Last pinion of a servo gearbox, and the most heavily loaded. z in mm from the servo's base.

- It turns on a fixed hardened pin of 2.005, greased, at up to 160 rpm.
- It drives an anodised aluminium wheel: 32 teeth, module 0.5, 20 degrees, shift -0.4, face z 28.1 to 32.7, at 10.75 centres.
- It gets 0.34 N·m, both ways, from a steel wheel on the same axis. That wheel takes the space from z 33.0 to 35.2, and its bore can be cut to any form.
- Below on the pin: a bronze gear, top face z 28.05, turning faster. Above: a fixed brass face at z 35.3.
- Beside it, at 9.02 from the axis, a round gear body 9.9 across up to z 31.9.
- The shop can't grind holes under 3 mm.
- 50,000 a year.

Centres of 10.75 at module 0.5 mean 43 teeth, so the pinion has 11. A shift of +0.4 thickens the roots and matches the wheel's -0.4. It is 6.9 across and clears the body beside it by 0.6.

The teeth push with at most 0.34 / 0.00275 = 124 N, before friction is taken off, and each of them works about three times as often as a tooth of the wheel. I want hard flanks, so it is 16MnCr5, hobbed and case-hardened. The 2.03 bore can't be ground afterwards, so the case is thin, to limit distortion, and the 0.025 play on the pin allows for what remains.

The full teeth run from z 28.1 to 33.0 and cover the wheel's whole face. Above that they are turned down to 5.8. This stub takes the steel wheel on its tooth form, and the step is the shoulder it is pressed against. A plain round seat would have to carry 0.34 N·m by friction alone.

The part in build123d (millimetres):

```python
"""Third pinion."""

import math
from build123d import *

FIRST_WHEEL = (0.3, 51, -0.4)
SECOND_WHEEL = (0.3, 49, -0.45)
THIRD_WHEEL = (0.4, 35, -0.4)
THIRD_PINION, OUTPUT_WHEEL = (0.5, 11, 0.4), (0.5, 32, -0.4)
PRESSURE_ANGLE = 20
ANODISE = 0.025  # the aluminium wheel's hard coat adds this to a tooth's thickness
BACKLASH = {FIRST_WHEEL: 0.05, SECOND_WHEEL: 0.03, THIRD_WHEEL: 0.02, OUTPUT_WHEEL: 0.02 + ANODISE}
END_PLAY, LEAD_IN = 0.05, 0.15
FIRST_TOP = 28.05
THIRD_Z, THIRD_FACE, THIRD_STUB_D = 33, 2.2, 5.8
PINION_TOP = THIRD_Z + THIRD_FACE
PIN_D = 2.005  # ISO 8734 dowels, 2 m6
GEAR_BORE = PIN_D + 0.025


def slope(degrees):
    return math.tan(math.radians(degrees))


def tip_d(gear):
    module, teeth, shift = gear
    return module * (teeth + 2 + 2 * shift)


def root_d(gear):
    return tip_d(gear) - 4.5 * gear[0]


def level(z):
    return Plane.XY.offset(z)


def thinning(gear):
    return BACKLASH.get(gear, 0)


def teeth_outline(gear):
    """Involute teeth, one of them on +x."""
    module, teeth, shift = gear
    tip, root, base = tip_d(gear) / 2, root_d(gear) / 2, module * teeth / 2 * math.cos(math.radians(PRESSURE_ANGLE))
    roll = lambda r: math.sqrt((r / base) ** 2 - 1) - math.acos(base / r) if r > base else 0
    thick = module * (math.pi / 2 + 2 * shift * slope(PRESSURE_ANGLE)) - thinning(gear)
    half = lambda r: thick / (module * teeth) + roll(module * teeth / 2) - roll(r)
    spot = lambda r, a: Vector(r * math.cos(a), r * math.sin(a))
    foot = root + 0.2 * module  # below it the root is rounded
    start, pitch = max(foot, base), 2 * math.pi / teeth
    radii = [start + (tip - start) * (k / 4) ** 1.5 for k in range(5)]
    edges = []
    for mid in (k * pitch for k in range(teeth)):
        for side in (-1, 1):
            edges.append(Edge.make_spline([spot(r, mid + side * half(r)) for r in radii]))
            if start > foot:
                edges.append(Edge.make_line(spot(foot, mid + side * half(foot)), spot(start, mid + side * half(foot))))
        edges.append(Edge.make_three_point_arc(spot(tip, mid - half(tip)), spot(tip, mid), spot(tip, mid + half(tip))))
        edges.append(Edge.make_three_point_arc(spot(foot, mid + half(foot)), spot(root, mid + pitch / 2), spot(foot, mid + pitch - half(foot))))
    face = Face(Wire(edges))
    return face if face.normal_at().Z > 0 else -face


def pinion(gear, z0, z1, stub):
    """stub: (diameter, free end, shoulder) of the turned-down teeth that the wheel is pressed on."""
    d, end, shoulder = stub
    inward = math.copysign(LEAD_IN, shoulder - end)
    with BuildPart() as part:
        with BuildSketch(level(z0)):
            add(teeth_outline(gear))
            Circle(GEAR_BORE / 2, mode=Mode.SUBTRACT)
        extrude(amount=z1 - z0)
        with BuildSketch(Plane.XZ):
            Polygon((d / 2 - LEAD_IN, end), (d / 2, end + inward), (d / 2, shoulder), (tip_d(gear), shoulder), (tip_d(gear), end), align=None)
        revolve(mode=Mode.SUBTRACT)
    return part.part


THIRD_PINION_SIZES = (THIRD_PINION, FIRST_TOP + END_PLAY, PINION_TOP, (THIRD_STUB_D, PINION_TOP, THIRD_Z))

result = pinion(*THIRD_PINION_SIZES)
```
